Inside a test chamber, a blower, a heater and a cooler stand against the back wall. Something has to turn that wall into an air duct: air drawn in from the work space at the top, driven down over both coils, and let out at the bottom.

Heights are from the chamber's floor, depths from its back wall. The chamber is 1,010 mm high and 800 mm wide. The blower wheel, 200 mm in diameter, is centred at height 820 and reaches 76 mm from the wall. The coils reach 76 mm out and 305 mm to each side of the middle. A turntable's rim passes 125 mm from the wall.

The wall has M4 threads 356 mm to each side, at heights 125, 505 and 885.

Air runs from -50 to +70 °C, wet at times, and the heater reaches 180 °C. The whole chamber turns over in use. Six a year.

Wet air and a hot coil behind it call for stainless 304. One sheet, 1.9 mm thick, is cut and folded into a shallow channel with two feet, which makes the duct without a weld.

The front stands 90 mm from the wall: 14 mm clear of wheel and coils, and 33 mm clear of the turntable. The sides are 330 mm from the middle, which leaves 25 mm beside the coils.

It starts 70 mm above the floor, and the air leaves through that gap. At the top it stops 6 mm short of the roof, so it can be put in.

The intake is seventeen slots, 5.8 mm wide and 10 mm apart from middle to middle, inside a 184 mm circle in front of the wheel: about 14,400 mm² open, and too narrow for a finger to reach the wheel.

The wheel turns only 16 mm behind their outer face, and opening the door does not cut the blower. Slots 10 mm wide would keep out a hand but not a finger, and ISO 13857 asks 80 mm behind them, 64 mm more than there is. Up to 6 mm wide, they need only 10 mm. The last 0.2 mm is left for the cutter's tolerance, for just over 6 mm the standard already asks 20 mm.

The sheet weighs some 13 kg, so six M4 screws carry about 21 N each at 1 g.

CAD program (CadQuery, mm):

```python
"""Baffle. Behind it the blower drives the air down through heater and cooler.

Drawn upright, as it stands in the chamber: the floor is at z = -300, the back wall at y = 400, and the middle at x = 0.
"""

import math
import cadquery as cq

CHAMBER_Z = 205
LINER_Z0 = -300
LINER_Z1 = 710
LINER_Y1 = 400
LINER_T = 1.9
BAFFLE_X = 330
BAFFLE_Y = 310
BLOWER_Z = 520
CLEARANCE = {3: 3.4, 4: 4.5, 5: 5.5, 6: 6.6, 8: 9.0, 10: 11.0, 12: 13.5, 16: 17.5}
BOTH = (1, -1)


def row(pitch, count):
    return [pitch * (k - (count - 1) / 2) for k in range(count)]


def mirrored(half):
    """A whole outline from its right half."""
    return [*half, *[(-x, y) for x, y in reversed(half)]]


def inside_bend(edge):
    c = edge.Center()
    return abs(c.x) < BAFFLE_X + 10 and BAFFLE_Y - 1 < c.y < LINER_Y1 - 1


def outside_bend(edge):
    c = edge.Center()
    return abs(c.x) < BAFFLE_X + 10 and not BAFFLE_Y - 1 < c.y < LINER_Y1 - 1


LINER_BEND = 4
BAFFLE_SCREWS = [(s * (BAFFLE_X + 26), CHAMBER_Z + z) for s in BOTH for z in row(380, 3)]
BAFFLE_OUTLINE = mirrored([
    (BAFFLE_X, BAFFLE_Y),
    (BAFFLE_X, LINER_Y1),
    (BAFFLE_X + 42, LINER_Y1),
    (BAFFLE_X + 42, LINER_Y1 - LINER_T),
    (BAFFLE_X + LINER_T, LINER_Y1 - LINER_T),
    (BAFFLE_X + LINER_T, BAFFLE_Y - LINER_T),
])

baffle = (
    cq.Workplane("XY", origin=(0, 0, LINER_Z0 + 70))
    .polyline(BAFFLE_OUTLINE)
    .close()
    .extrude(LINER_Z1 - 6 - (LINER_Z0 + 70))
)
baffle = baffle.edges("|Z").filter(inside_bend).fillet(LINER_BEND)
baffle = baffle.edges("|Z").filter(outside_bend).fillet(LINER_BEND + LINER_T)

slots = cq.Workplane("XZ", origin=(0, BAFFLE_Y, BLOWER_Z))
for z in row(10, 17):       # the wheel turns 16 behind these slots: they must not come out wider than 6, or a finger may reach it
    slots = slots.moveTo(0, z).slot2D(round(2 * math.sqrt(90 ** 2 - z ** 2)), 5.8)
baffle = baffle.cut(slots.extrude(LINER_T))

screw_holes = (
    cq.Workplane("XZ", origin=(0, LINER_Y1, 0))
    .pushPoints(BAFFLE_SCREWS)
    .circle(CLEARANCE[4] / 2)
    .extrude(LINER_T)
)
baffle = baffle.cut(screw_holes)

result = baffle
```
